- Lifts one corner of an 83 g indoor toy drone; turns clockwise seen from above.
- Thrust: 0.204 N in hover near 8,900 rpm, 0.32 N at full power. Shaft torque up to 1.6 mN m lasting, 2.5 peak. Never above 12,500 rpm.
- Shaft, measured up from the hub's foot: 1.46 mm across to 1.2 mm, shoulder ending at 1.5, then a 1.2 mm tip to 6.5, its last 0.3 mm tapered. The tip's flat leaves 1.0 mm and starts at 2.1.
- It is pushed on by a press, can be replaced by hand, and mustn't fly off.
- Below the foot, with the shaft midway in its 0.4 mm of end play: a fixed bearing tower 0.2 mm down, 4.2 across, with a 3 mm bronze bush flush in its top, and a housing cap 0.7 mm down that reaches 10.6 mm from the axis.
- Tips within 50 mm of the axis.
- People may be struck by it.
- 400,000 a year.

Low power for a given thrust asks for a large disc, so the two blades reach 40.6 mm. At 12,500 rpm the tips move at 0.0406 × 1,309 = 53 m/s. Polypropylene is light and flexes when it strikes something; moulding gives the twist at no extra cost.

The chord widens to 12.7 mm at 25 mm radius. The pitch angle falls from 32° at the root to 11° at the tip, as the blade's speed rises. Sections are cambered, with a round nose and a 0.3 mm trailing edge, about as thin as will fill. The blades' lowest edge stays 1.5 mm above the hub's foot, clear of the cap.

Only the top 1.6 mm of the bore is tight, by 0.04 mm on the round and across the flat; the shaft's tapered end leaves 1.3 mm of it to grip. Below that it has 0.06 mm of play, so it finds the flat before it meets resistance. An estimated 30 N holds it on, against 0.32 N of lift. The foot narrows to 2.8 mm over the bearing tower, so at rest it sits on the bush alone.

The model, in FreeCAD:

```python
"""Propeller CW. The other hand, which two rotors need to cancel the torque."""

import math

import FreeCAD as App
import Part
from FreeCAD import Vector

FINE_DRAFT = 0.5  # degrees, on the hub's outside
BUSH_BORE = 1.5
BUSH_D = 3
GRIP, RUN, SLIP = 0.04, 0.04, 0.2  # press fits, running fits of metal, slip fits of mouldings
SHAFT_D = BUSH_BORE - RUN
SHAFT_TIP_D = 1.2
SHAFT_TIP_L = 5
TIP_FLAT, TIP_FLAT_L = 0.4, 4.4  # from the axis, and its length; it drives the propeller
BLADE = [(2, 4.8, 32, 1.7), (6, 8, 30, 1.3), (10, 10.1, 27, 1.1), (15, 11.7, 23, 1), (20, 12.5, 20, 1), (25, 12.7, 17, 0.9),
         (30, 12.1, 15, 0.9), (34, 10.8, 13, 0.9), (37, 8.7, 12, 0.9), (39, 6.1, 11, 0.9), (40.1, 3.7, 11, 0.9), (40.6, 1.6, 11, 0.9)]
BLADE_Z, CAMBER = 4.2, 0.05
FOIL = [(0, 0.7), (0.07, 1), (0.35, 1.05), (0.72, 1.05), (0.9, 0.95)]  # control points: share of the chord from the nose, and of the thickness
TRAILING_EDGE = 0.3
HUB_D, HUB_H, HUB_STEP = 6.2, 7, 1.5
HUB_GRIP_L, HUB_PLAY = 1.6, 0.06  # only the top of the bore grips: about 30 N on and off, against 0.32 N of lift


def slope(angle):
    return math.tan(math.radians(angle))


def pin(d, tip, root, draft=FINE_DRAFT):
    """A round boss along z, d across at its tip and growing toward its root."""
    radii = (d / 2, d / 2 + abs(root - tip) * slope(draft))
    bottom, top = radii if tip < root else radii[::-1]
    return Part.makeCone(bottom, top, abs(root - tip), Vector(0, 0, min(tip, root)))


def lathe(points):
    """A round body from its half section."""
    section = Part.makePolygon([Vector(x, 0, z) for x, z in points + points[:1]])
    return Part.Face(section).revolve(Vector(0, 0, 0), Vector(0, 0, 1), 360)


def d_bore(bore, flat, start):
    """A bore along z with a flat on its +x side, from start upward."""
    return bore.cut(Part.makeBox(HUB_D, HUB_D, HUB_H, Vector(flat, -HUB_D / 2, start)))


def blade_line(row):
    """Trailing edge, crown control point and leading edge of a blade section's camber line."""
    r, chord, angle, _ = row
    drop = chord / 2 * slope(angle)
    return [Vector(r, -chord / 2, BLADE_Z - drop), Vector(r, 0, BLADE_Z + 2 * CAMBER * chord), Vector(r, chord / 2, BLADE_Z + drop)]


def aerofoil(row):
    """A cambered blade section: round at its nose, and tapered to a thin trailing edge."""
    trailing, crown, leading = blade_line(row)
    camber = lambda s: leading * (1 - s) ** 2 + crown * (2 * s * (1 - s)) + trailing * s ** 2
    heights = [*((s, share * row[3]) for s, share in FOIL), (1, TRAILING_EDGE)]
    top, under = ([camber(s) + Vector(0, 0, way * high / 2) for s, high in heights] for way in (1, -1))
    poles = [*top[::-1], leading, *under]
    spans = len(poles) - 3
    outline = Part.BSplineCurve()
    outline.buildFromPolesMultsKnots(poles, [4] + [1] * (spans - 1) + [4], [float(i) for i in range(spans + 1)], False, 3)
    return Part.Wire([outline.toShape(), Part.makeLine(under[-1], top[-1])])


def make_propeller_ccw():
    tip_end = HUB_STEP + SHAFT_TIP_L
    blade = Part.makeLoft([aerofoil(row) for row in BLADE], True, False, False, 8)
    hub = pin(HUB_D, HUB_H, 0.5)
    hub = hub.makeFillet(0.4, [e for e in hub.Edges if e.CenterOfMass.z > HUB_H - 0.01])
    propeller = hub.fuse(pin(BUSH_D - 0.2, 0, 0.5, draft=20))
    propeller = propeller.multiFuse([blade, blade.rotated(Vector(0, 0, 0), Vector(0, 0, 1), 180)]).removeSplitter()

    # The bore slides onto the flat, then grips, and stops on the shaft's shoulder
    guide, flat_start = (SHAFT_TIP_D + HUB_PLAY) / 2, tip_end - TIP_FLAT_L + SLIP
    grip_start = tip_end - HUB_GRIP_L
    bore = lathe([(0, 0), (SHAFT_D / 2 + 0.2, 0), (SHAFT_D / 2 + 0.02, 0.3), (SHAFT_D / 2 + 0.02, HUB_STEP - 0.35), (guide, HUB_STEP - 0.07),
                  (guide, grip_start), (0, grip_start)])
    grip = Part.makeCylinder((SHAFT_TIP_D - GRIP) / 2, HUB_GRIP_L, Vector(0, 0, grip_start))
    propeller = propeller.cut(d_bore(bore, TIP_FLAT + HUB_PLAY / 2, flat_start))
    propeller = propeller.cut(d_bore(grip, TIP_FLAT - GRIP / 2, grip_start))
    return propeller.cut(Part.makeCylinder(SHAFT_TIP_D / 2, HUB_H - tip_end, Vector(0, 0, tip_end)))


result = make_propeller_ccw().mirror(Vector(0, 0, 0), Vector(0, 1, 0))
Part.show(result)
```
